Two identical walls, 200 a year, carry the door, bridge and panels of a benchtop instrument. From the front (y) and bench (z), M4 screws enter from the base at z 31 (y 40, 305, 585), from covers at z 470.5 (y 90, 330, 570) and y 607 (z 60, 250, 440), and its faces at y/z 38/60, 38/180 (fascia), 38/222, 60/415 (cheek), 80/212, 170/212 (deck), 192/245, 192/445 (bulkhead), 541/269, 590/269 (tray), 573/322 (cover), or pass through at 51/445, 51/455, 362/453, 362/463 (beams), 322/276, 410/276, 498/276 (bridge, lifting with 185 N at y 450). Gas spring (M5, 41/266), lock (M3, 58/244, 68/244) and switch (M3, 26/299, 26/321) sit inside, leads leaving at 40/244 and 26/310; mains inlet (30x55, 558/98) and button (109/159) pass through, cover flanges run underneath, and trim fills y 0-15 (radius 1285 above z 229) and y 0-57 above z 465.

The wall has to tie many pieces together and serve on both sides. I cut it flat from 8 mm 6061-T6 plate by laser, then drill and tap the threads and anodise it black. Every hole in the faces goes right through, so one plate fits left and right.

The thickness comes from the edge threads: an M4 thread in an 8 mm edge keeps 2 mm on each side.

The lower edge stands on three feet. The recesses between them are 8 mm high and let the cover flanges pass. Four windows remove about 121 600 mm² × 8 mm, or 2.6 kg. The two lower ones also pass mains inlet and button. At the narrowest level 83.5 mm of width remains, in strips of 40.5, 30 and 13 mm. The bridge pulls between the two rear ones, so the 13 mm strip takes 185 × 145 / 295.5 = 91 N, or 91 / (13 × 8) = 0.9 MPa. Its foot screw sits 15.5 mm off the strip's middle, which adds up to 91 × 15.5 / (8 × 13² / 6) = 6.3 MPa of bending. Together that is about 7 MPa, and 6061-T6 yields at about 240 MPa.

Two 8 mm slots are open in front, to lay in the lock and switch leads. The notched upper front corner clears the trim.

The model, in CadQuery:

```python
"""Side frame."""

import math

import cadquery as cq

DEPTH, TOP = 610, 497
FOOT_H, BASE_T = 18, 13
FLOOR = FOOT_H + BASE_T
EAVE = 472
BOW_Z, BOW_R = 229, 1300  # above BOW_Z the front leans back on this radius
ROOF_Y = 57.5
SHEET = 1.5
SIDE_SCREW = (573, 322)
SHOULDER_Z = 466
FRAME_IN = 15.5
STRUT_FOOT = (41, 266)
BOLT = (40, 244)
REED = (26, 310)
LOCK_SCREWS = [(BOLT[0] + y, BOLT[1]) for y in (18, 28)]
REED_SCREWS = [(REED[0], REED[1] + z) for z in (-11, 11)]
FRAME_T = 8
FRAME_TOP = EAVE - SHEET
FRAME_BACK = DEPTH - 2 * SHEET
FRAME_FEET = (40, 305, 585)
COVER_TOPS = (90, 330, 570)
COVER_BACKS = (60, 250, 440)
FASCIA_SCREWS, CHEEK_SCREWS = [(38, 60), (38, 180)], [(38, 222), (60, 415)]
BEAMS = [(51, 450), (362, 458)]
BRIDGE_Z = 282
BRIDGE_T = 12
BRIDGE_SCREWS = (322, 410, 498)
DECK_SCREWS, BULKHEAD_SCREWS, TRAY_SCREWS = [(80, 212), (170, 212)], [(192, 245), (192, 445)], [(541, 269), (590, 269)]
PITCH = {4: 0.7}
UP = (0, 0, 1)
DOWN = (0, 0, -1)
BACK = (0, 1, 0)
FORWARD = (0, -1, 0)


def side():
    """Workplane on the plate's left face, with y and z as its coordinates."""
    return cq.Workplane("YZ", origin=(-FRAME_T / 2, 0, 0))


def moved(points, *centres):
    return [(u + x, v + y) for u, v in centres for x, y in points]


def row(values, v=0):
    return [(u, v) for u in values]


def holes(plane, places, d, depth):
    return cq.Workplane(plane).pushPoints(places).circle(d / 2).extrude(depth)


def tapped(plane, places, d, depth):
    """Blind threads, drilled three pitches deeper."""
    drilled = holes(plane, places, round(d - PITCH[d], 1), depth + 3 * PITCH[d])
    return holes(plane, places, d, depth).union(drilled)


def patch(u, v, r):
    return (
        side()
        .center(sum(u) / 2, sum(v) / 2)
        .rect(u[1] - u[0], v[1] - v[0])
        .extrude(FRAME_T)
        .edges("|X")
        .fillet(r)
    )


def pierce(points, d):
    return side().pushPoints(points).circle(d / 2).extrude(FRAME_T)


def front(z):
    """Point of the plate's bowed front edge at this height."""
    return BOW_R - math.sqrt((BOW_R - FRAME_IN) ** 2 - (z - BOW_Z) ** 2), z


# The same plate stands on both sides
frame = (
    side()
    .moveTo(FRAME_IN, FLOOR)
    .lineTo(FRAME_BACK, FLOOR)
    .lineTo(FRAME_BACK, FRAME_TOP)
    .lineTo(*front(FRAME_TOP))
    .threePointArc(front((FRAME_TOP + BOW_Z) / 2), (FRAME_IN, BOW_Z))
    .close()
    .extrude(FRAME_T)
)

frame = frame.cut(patch((0, ROOF_Y + 6), (SHOULDER_Z - 2, TOP), 4))
for a, b in zip(FRAME_FEET, FRAME_FEET[1:]):
    frame = frame.cut(patch((a + 20, b - 20), (0, FLOOR + 8), 6))
for y, z in [((60, 290), (60, 190)), ((320, 594), (60, 245)), ((225, 400), (300, 435)), ((430, 560), (300, 435))]:
    frame = frame.cut(patch(y, z, 6))

frame = (
    frame
    .cut(pierce(FASCIA_SCREWS + CHEEK_SCREWS + DECK_SCREWS + BULKHEAD_SCREWS + TRAY_SCREWS + [SIDE_SCREW], 4))
    .cut(pierce(moved([(0, -5), (0, 5)], *BEAMS) + row(BRIDGE_SCREWS, BRIDGE_Z - BRIDGE_T / 2), 4.5))
    .cut(pierce([STRUT_FOOT], 5))
    .cut(pierce(LOCK_SCREWS + REED_SCREWS, 3))
)
for y, z in BOLT, REED:
    frame = frame.cut(patch((0, y + 4), (z - 4, z + 4), 3))  # for the leads

for origin, along, inward, places in [
    ((0, 0, FLOOR), BACK, UP, FRAME_FEET),
    ((0, 0, FRAME_TOP), BACK, DOWN, COVER_TOPS),
    ((0, FRAME_BACK, 0), UP, FORWARD, COVER_BACKS),
]:
    frame = frame.cut(tapped(cq.Plane(origin, along, inward), row(places), 4, 9))

result = frame
```
